A quadcopter's arm is clamped at its root between an upper and a lower body plate. This part closes one flank of that joint and carries the arm's motor connector. Datum: the axis of the arm's cross screw on the tube's flank; x along the arm, y up, mm.

- Each body plate offers a tab, 5 long and 3 thick, centred at (0, 11.5) and (0, -11.5) and reaching 3 out from the flank.
- An M3 countersunk screw at (0, 0) draws the part against the tube.
- Two connector clips sit on the outer face at (14, 0) and (-14, 0), each held by an M2.5 screw that may be undone in service. The connector spans both, 2.5 off the face.
- Pulling the connector loads the clips with about 50 N along x.
- 8,000 are needed a year.

The part is flat, lightly loaded and needs no bends, so it is routed from 3 mm phenolic laminate. That thickness also brings the tabs flush with its outer face.

Two shapes cross. An upright bar, 14 x 32 mm, holds the mortises for the tabs. A lying slot shape, 37 x 19 mm, carries the clips. The mortises have 0.1 mm of play a side and drilled corners, so square tabs go home. About 2 mm of laminate remains beyond each.

A screw that is undone in service would soon strip a thread cut in laminate. The two clip holes are therefore 3.5 mm, for knurled M2.5 inserts, with 2.75 mm of material to the rounded ends. The middle hole is countersunk, which keeps the screw head out of the gap under the connector.

The model, in CadQuery:

```python
"""Plug plate."""

import cadquery as cq

TUBE = 20
PLATE = 3
HALF = TUBE / 2
CORNER, TAB, TAB_PLAY, RELIEF = 1, 5, 0.1, 0.8  # plate corners; tabs, their play and the radius of their corner reliefs
M3_CLEAR = 3.2
M3_SINK = 6.72
PLUG_PLATE_BAR, PLUG_PLATE_EARS = (14, 32), (37, 19)
CLIP_INSERT = (2.5, 3.5, 3)  # knurled insert: thread, hole, length
CLIP_AT = 14


def both(*points):
    """Each point on the left and on the right."""
    return [(side * x, y) for x, y in points for side in (1, -1)]


def mortises(body, places):
    """Cuts the mortise for a tab, with drilled corners."""
    long, wide = TAB + 2 * TAB_PLAY, PLATE + 2 * TAB_PLAY
    corners = [(x + i * long / 2, y + j * wide / 2) for x, y in places for i in (1, -1) for j in (1, -1)]
    slots = cq.Workplane("XY").pushPoints(places).rect(long, wide).extrude(PLATE)
    reliefs = cq.Workplane("XY").pushPoints(corners).circle(RELIEF).extrude(PLATE)
    return body.cut(slots).cut(reliefs)


TAB_ROWS = (HALF + PLATE / 2, -HALF - PLATE / 2)

plate = (
    cq.Workplane("XY")
    .rect(*PLUG_PLATE_BAR)
    .extrude(PLATE)
    .union(cq.Workplane("XY").slot2D(*PLUG_PLATE_EARS).extrude(PLATE))
    .edges("|Z")
    .filter(lambda e: abs(abs(e.Center().x) - PLUG_PLATE_BAR[0] / 2) < 0.01)
    .fillet(CORNER)
)
plate = mortises(plate, [(0, y) for y in TAB_ROWS])
plate = (
    plate.faces(">Z")
    .workplane(origin=(0, 0, PLATE))
    .cskHole(M3_CLEAR, M3_SINK, 90)
    .faces(">Z")
    .workplane(origin=(0, 0, PLATE))
    .pushPoints(both((CLIP_AT, 0)))
    .hole(CLIP_INSERT[1])
)

result = plate
```
